A servo motor drives a long shaft through a bellows coupling, and this part holds the motor off its mounting plate to make room for the coupling. All heights are from the plate's face. The plate has a 110 mm bore and four M10 threads on a 165 mm circle, and the driven shaft ends at 3 mm. The coupling is 66 mm across; its upper hub lies between 23 and 47 mm, with a clamping screw at 35 mm, 19 mm off the axis, which must be tightened in place. The motor has a 142 mm square flange, a 110 mm pilot, four clearance holes on the 165 mm circle and a shaft 58 mm long. Peak torque is 65 N m. Other motors begin 78 mm from the axis. The plate's bore opens into a greased gear case, so the spacer must keep grease in and dust out. The robot builder needs 40 a year.

The length follows from the shafts. The motor's shaft must fill the upper hub yet stay clear of the driven one, so its end must lie between 3 and 23 mm. A spacer of 70 mm puts it at 12.

I mill it from a block of 6061-T6 in three set-ups; 40 a year would not repay a casting pattern. The outside is the motor's own 142 mm square, 7 mm clear of the neighbours. A 109.94 mm spigot, 4 mm high, centres it in the plate, and a 110 mm recess, 8 mm deep, centres the motor. Both set the alignment that the bellows must make up for.

The 72 mm bore leaves 3 mm round the coupling. Four 11 mm holes let long M10 screws clamp motor and spacer together to the plate. A 16 mm hole in one side, at 35 mm height and 19 mm off the axis, lets a key reach the clamping screw. A rubber plug then closes it, and liquid gasket seals the spacer's faces against plate and motor.

The model, in FreeCAD:

```python
"""Motor spacer."""

import math
import FreeCAD as App
import Part
from FreeCAD import Vector

CLEAR = {3: 3.4, 4: 4.5, 5: 5.5, 6: 6.6, 8: 9, 10: 11, 12: 13.5, 16: 17.5, 20: 22}


def polar(radius, angle, centre=(0, 0)):
    return centre[0] + radius * math.cos(math.radians(angle)), centre[1] + radius * math.sin(math.radians(angle))


def ring(d, count, start=0):
    return [polar(d / 2, start + 360 * k / count) for k in range(count)]


RUN = 0.06
SERVO_SQUARE, SERVO_PILOT = 142, 110
SERVO_SPOTS = ring(165, 4, 45)
SPACER_LENGTH = 70
COUPLING, KEY_HOLE = (66, 68, 24), 16  # diameter, length, and length of each hub; a hole that a key passes through
CLAMP_WAY = Part.makeCylinder(KEY_HOLE / 2, 48, Vector(SERVO_SQUARE / 2, 19, 35), Vector(-1, 0, 0))  # to the screw of the coupling's upper hub
SPACER_PILOT = (SERVO_PILOT - RUN, 4)
BORE_DEPTH, LEAD = 8, 1


def spacer_block():
    half = SERVO_SQUARE / 2
    block = Part.makeBox(SERVO_SQUARE, SERVO_SQUARE, SPACER_LENGTH, Vector(-half, -half, 0))
    corners = [e for e in block.Edges if abs(e.CenterOfMass.z - SPACER_LENGTH / 2) < 1e-6]
    return block.makeFillet(12, corners)


spacer = spacer_block().fuse(
    Part.makeCylinder(SPACER_PILOT[0] / 2, SPACER_PILOT[1], Vector(0, 0, -SPACER_PILOT[1]))
)

cuts = [
    Part.makeCylinder(SERVO_PILOT / 2, BORE_DEPTH, Vector(0, 0, SPACER_LENGTH - BORE_DEPTH)),
    Part.makeCone(SERVO_PILOT / 2, SERVO_PILOT / 2 + LEAD, LEAD, Vector(0, 0, SPACER_LENGTH - LEAD)),
    Part.makeCylinder((COUPLING[0] + 6) / 2, SPACER_LENGTH - BORE_DEPTH + SPACER_PILOT[1], Vector(0, 0, -SPACER_PILOT[1])),
]
cuts += [Part.makeCylinder(CLEAR[10] / 2, SPACER_LENGTH, Vector(x, y, 0)) for x, y in SERVO_SPOTS]
cuts.append(CLAMP_WAY)

for tool in cuts:
    spacer = spacer.cut(tool)

result = spacer.removeSplitter()
Part.show(result)
```
